Each of the two film rolls in a laminator sits on an aluminium tube, 25 mm outside with an 18 mm bore and a flat along it 10.8 mm from the axis; the tube's right end must turn a brake and carry half the roll's weight, about 30 N. From the tube's end, the brake's hexagonal socket, 15.92 mm across flats, begins at 5.5 mm, and a bolt head closes it at 12.1 mm. The plug passes up to 1 N m, and must slip out of the socket when the user raises the tube's far end by about 2° and draws it left. Indoor use, 4,000 a year.

The plug stays in the tube and leaves the socket, so one end is a press fit and the other a loose hexagon. It is turned from 6061-T6 bar, which keeps the tube light to lift, and the hexagon is then milled.

The spigot is 18.06 mm across and 15 mm long. A 19.2 mm collar, 5 mm thick, stops it at the tube's end and stays within the flat.

The hexagon is 15.5 mm across flats and 6.2 mm long. It reaches 5.7 mm into the socket and stops 0.9 mm short of the bolt head. The 0.42 mm of play over that depth allows about 4° of tilt, twice what lifting out needs. Its corners are trimmed to 17.8 mm and its tip is chamfered by 0.6 mm, so it finds the socket by feel.

The part in CadQuery (millimetres):

```python
"""Drive plug."""

import math

import cadquery as cq

MANDREL_D = 25
DRIVE_PLUG = [(8.3, 11.2), (8.9, 10.6), (8.9, 5), (9.6, 5), (9.6, 0), (9.03, 0), (9.03, -14), (8.6, -15)]
DRIVE_HEX = 15.5

(_, tip), (_, collar) = DRIVE_PLUG[0], DRIVE_PLUG[2]

plug = (
    cq.Workplane("XZ")
    .polyline([(0, tip), *DRIVE_PLUG, (0, DRIVE_PLUG[-1][1])])
    .close()
    .revolve(360, (0, 0), (0, 1))
)
around_hex = (
    cq.Workplane("XY", origin=(0, 0, collar))
    .circle(MANDREL_D / 2)
    .polygon(6, DRIVE_HEX / math.cos(math.radians(30)))
    .extrude(tip - collar)
)

result = plug.cut(around_hex)
```
